Both drive motors of a robot of at most 20 g hang from its body on this piece, which sets their track and their splay.

Measure in the plane of the legs, with the datum at the middle of the top, inside the body. The two wheel tips lie 31.5 mm below it, 19.5 mm to either side and 4.6 mm in front of the plane. Seen from the front, each leg must run straight toward its tip, 27° off upright. The body grips the top and both legs down to 24 mm from the tips, measured along the leg. A motor holder takes each leg between 17 and 10 mm from the tip; it has about 4 mm of depth on the inner side. The holder must not turn around the leg.

Worst load: 1 N sideways on one tip. Dry indoor use. We build one robot and have no alignment jig.

With no jig, the piece itself has to set both motors, so the two legs are one hoop of wire. Its bends fix track and splay together.

Spring wire of 0.9 mm has a section modulus of 0.0716 mm³. With 1 N on a tip, 24 mm below the body's grip, it sees 335 MPa, about a third of what hard 301 stands. Stainless needs no plating on the cut ends.

The crown is 6.9 mm between corners, where the two leg lines meet the top. Each leg ends in a toe, 4 mm long to the corner and bent square to it, pointing inward. A straight round leg would let the holder turn; the toe stops that and also sets its height.

The four bends are 90°, 63°, 63° and 90°, all in one plane and all at 2 mm radius, so one bending pin does them by hand. The ends are chamfered 0.15 mm.

The part in build123d (millimetres):

```python
"""Leg wire. One hoop carries both motors, its origin in the middle of the crown."""

from math import cos, radians, sin, tan
from build123d import *

TRACK = 39.0
SPLAY = 27
SHAFT_OUT = 4.0
WIRE_D, WIRE_R, WIRE_CHAMFER = 0.9, 2.0, 0.15
LEG_FROM = 7.4
HOOP_H = 31.5
TOE_L = 4.0  # bent square to the leg, it clocks the mount
CROWN = TRACK / 2 - HOOP_H * tan(radians(SPLAY))  # half length, to the corner
LEG_L = HOOP_H / cos(radians(SPLAY)) - SHAFT_OUT - LEG_FROM
HEEL = (CROWN + LEG_L * sin(radians(SPLAY)), -LEG_L * cos(radians(SPLAY)))
TOE = (HEEL[0] - TOE_L * cos(radians(SPLAY)), HEEL[1] - TOE_L * sin(radians(SPLAY)))
HOOP_CORNERS = [(-x, z) for x, z in (TOE, HEEL, (CROWN, 0))] + [(CROWN, 0), HEEL, TOE]


def bent_wire(*corners):
    """Wire through these corners, its cut ends chamfered."""
    with BuildPart() as wire:
        with BuildLine() as path:
            FilletPolyline(*corners, radius=WIRE_R)
        with BuildSketch(Plane(corners[0], z_dir=Vector(corners[1]) - Vector(corners[0]))):
            Circle(WIRE_D / 2)
        sweep(path=path.wire())
        chamfer([face.edge() for face in wire.faces().filter_by(GeomType.PLANE)], WIRE_CHAMFER)
    return wire.part


result = bent_wire(*((x, 0, z) for x, z in HOOP_CORNERS))
```
